When a disk drive parks its heads, the arm comes to rest against a rubber sleeve. This part holds that sleeve. It goes in after the arm and must come out again, with a tool from above, to free the arm. z is from the top of the steel plate on which it stands.

1. The plate is 2.5 thick with a 2.5 mm hole. Below it the base has an M2 thread, 3.1 deep.
2. The sleeve is 5.5 across and 6 long, with a bore of 2.3. It must grip without glue.
3. The arm, 3 thick, meets the sleeve between z 3.5 and 6.5 and presses with up to 3 N; knocks come on top.
4. A second plate lies between z 10 and 12.5, with a slot 3 mm wide round this part. It goes on after this part and comes off before it.
5. No rust or flakes: the disks run in the same air.
6. Needed: 2,000,000 a year.

Thread, seat and post can be one headed piece, which is the cheapest form at this number. I use stainless 304, which needs no plating that could flake.

The M2 thread is 5 mm long. It passes the plate and engages the base for 2.5 mm. A collar, 4.5 across and 0.8 high, clamps against the plate and also carries the sleeve, which then covers z 0.8 to 6.8, the whole height of the arm.

The post is 2.5 mm thick, 0.2 more than the sleeve's bore, so the rubber grips it. At 3 N, 5 mm up, it bends with 15 N·mm; divided by 1.53 mm³ that is about 10 MPa. The thread's core under the collar is weaker, only 1.5 mm thick: if the collar worked loose and gave no support, the screw would bend from the base's thread, 2.5 mm further down, and 3 N × 7.5 mm = 22.5 N·mm over 0.33 mm³ would make about 68 MPa. Soft 304 yields at about 200 MPa, so even then knocks may bring the force to about 9 N.

It runs up to z 12, through the second plate's slot with 0.25 mm a side. There a screwdriver slot, 0.6 wide and 0.8 deep, can be reached from above. A small chamfer leads the sleeve on.

The model, in FreeCAD:

```python
"""Stop screw."""

import FreeCAD as App
import Part
from FreeCAD import Vector

LEAD_IN = 0.2
STOP_PIN_D = 2.5
STOP_POST, STOP_THREAD, STOP_SLOT = 12, 5, (0.6, 0.8)  # the stop unscrews, to free the arm
HEAD_D = 4.5
HEAD_H = 0.8

post, collar = STOP_PIN_D / 2, HEAD_D / 2
thread = Part.makeCylinder(1, STOP_THREAD, Vector(0, 0, -STOP_THREAD))
head = Part.makeCylinder(collar, HEAD_H)
pin = Part.makeCylinder(post, STOP_POST - LEAD_IN - HEAD_H, Vector(0, 0, HEAD_H))
tip = Part.makeCone(post, post - LEAD_IN, LEAD_IN, Vector(0, 0, STOP_POST - LEAD_IN))
screw = thread.multiFuse([head, pin, tip])

slot = Part.makeBox(
    HEAD_D, *STOP_SLOT,
    Vector(-HEAD_D / 2, -STOP_SLOT[0] / 2, STOP_POST - STOP_SLOT[1]),
)

result = screw.cut(slot)
Part.show(result)
```
